- The soft seal of a screw-down water tap; two in each faucet, 6,000 a year.
- It lies in a brass cup with a 12 mm bore and a rim 2.25 mm high, measured from the cup's floor.
- An M3 screw through the middle holds it; the head is 5.6 mm wide.
- It closes on a flat brass seat with an 8 mm bore.
- In the normal shut position the cup's floor stands 2.6 mm from the seat. Forced harder, the rim lands on the seat.
- Drinking water at 10 to 80 °C, up to 16 bar.

The gap settles the thickness. At 3 mm the rubber is squeezed 0.4 mm, or 13%, when the tap is shut, and 0.75 mm, or 25%, when someone forces the knob and the rim lands. A 2.5 mm washer would not touch the seat at the normal position. One of 3.5 would be squeezed 36% at the rim's stop.

EPDM suits hot water, and a plain flat ring can be die-cut from 3 mm sheet with no mould. Its outside is 12 mm, so the cup's rim supports it all round, and it covers the seat with a 2 mm land outside the 8 mm bore. The 3 mm hole fits closely on the screw, whose head then clamps the middle.

CAD program (CadQuery, mm):

```python
"""Seat washer."""

import cadquery as cq

M3_D = 3
WASHER_D = 12
WASHER_T = 3

result = cq.Workplane("XY").circle(WASHER_D / 2).circle(M3_D / 2).extrude(WASHER_T)
```
